A small pneumatic valve block has to hang inside a robot's forearm, behind a side window 43 mm wide.

Take the window's centre line and the outer face of the web round it as datum. The web is 5 mm aluminium with M3 threads right through it, 25 mm to each side of the line. The block is 36 mm long across the window, 20 wide and 20 deep, and weighs 38 g. Its mounting face lies level with the web's face and has two M3 threads, 7 mm deep, 12 mm to each side. The web is the floor of a bay 4 mm deep, which ends here in an arc of 31 mm radius; the arc's centre lies on the line, 6 mm from the block's middle toward the wrist. A cover leaves 10 mm of height above the web. The cable harness comes past here and should be tied to the same support, which must hold it while the forearm twists quickly. The inside is dry. We need 800 a year.

Four holes in a line, two for the block and two for the web, lead to a plain strip across the window. It is laser cut from 3 mm S235 and zinc plated. The load is a few newtons, so stiffness is ample.

The strip is 58 mm long, which leaves 4 mm beyond the outer holes' centres, and 16 mm wide, narrower than the block. Its corners have a radius of 6 mm and clear the bay's round end by 0.6 mm; square ones would run into it by 1.2 mm. Between the block's end and the window's edge 3.5 mm stay open on each side. A cable tie passes there and round the strip, so the harness needs no bracket of its own.

All four holes are 3.4 mm. With 3 mm of plate, an M3x8 screw enters the block by 5 mm and ends level with the inside of the web, so one screw length serves both. Button heads bring the height to 4.65 mm, well under the cover's 10.

The part in build123d (millimetres):

```python
"""Valve plate."""

import math
from collections import namedtuple
from build123d import *

CLEAR = {3: 3.4, 4: 4.5, 5: 5.5, 10: 11}
PLATE_T = 3
SMALL_PLATE_SCREWS = (12, 25)
VALVE_PLATE = (16, 58, 6)
VALVE_SCREWS = 12


def above(z, x=0, y=0):
    return Plane((x, y, z), x_dir=(1, 0, 0), z_dir=(0, 0, 1))


def disc(d, x=0, y=0):
    """Outlines are circles (x, y, r), anticlockwise, with a band drawn round them; one with a negative r presses the band in."""
    return ((x, y, d / 2),)


def oblong(w, h, r, x=0, y=0):
    return tuple((x + i * (w / 2 - r), y + j * (h / 2 - r), r) for i, j in ((1, -1), (1, 1), (-1, 1), (-1, -1)))


def corners(outline):
    """Each circle of an outline, with the angles at which the band meets and leaves it."""
    leaves = [math.degrees(math.atan2(y1 - y0, x1 - x0) - math.acos((r0 - r1) / math.hypot(x1 - x0, y1 - y0)))
              for (x0, y0, r0), (x1, y1, r1) in zip(outline, outline[1:] + outline[:1])]
    return [(circle, leaves[k - 1], leaves[k - 1] + (leaves[k] - leaves[k - 1]) % math.copysign(360, circle[2])) for k, circle in enumerate(outline)]


def sketch(outline):
    with BuildSketch() as shape:
        if len(outline) == 1:
            with Locations(outline[0][:2]):
                Circle(outline[0][2])
        else:
            with BuildLine():
                arcs = [CenterArc((x, y), abs(r), a + 180 * (r < 0), b - a) for (x, y, r), a, b in corners(outline)]
                for arc, following in zip(arcs, arcs[1:] + arcs[:1]):
                    Line(arc @ 1, following @ 0)
            make_face()
    return shape.sketch


Cut = namedtuple("Cut", "kind name plane sizes")
CUTS = []


def note(kind, name, plane, **sizes):
    CUTS.append(Cut(kind, name, plane, sizes))


def sheet(outline, t, windows=(), holes=()):
    """A flat blank on z = 0 with windows (outlines) and holes (diameter, points)."""
    openings = [*(disc(d, *point) for d, points in holes for point in points), *windows]
    with BuildSketch() as blank:
        add(sketch(outline))
        for opening in openings:
            add(sketch(opening), mode=Mode.SUBTRACT)
    extrude(blank.sketch, amount=t)
    note("blank", "blank", above(t), outline=outline, t=t, openings=openings)


SIDES = (-1, 1)

with BuildPart() as plate:
    sheet(oblong(*VALVE_PLATE), PLATE_T, holes=[(CLEAR[3], [(0, s * y) for s in SIDES for y in (VALVE_SCREWS, SMALL_PLATE_SCREWS[1])])])

result = plate.part
```
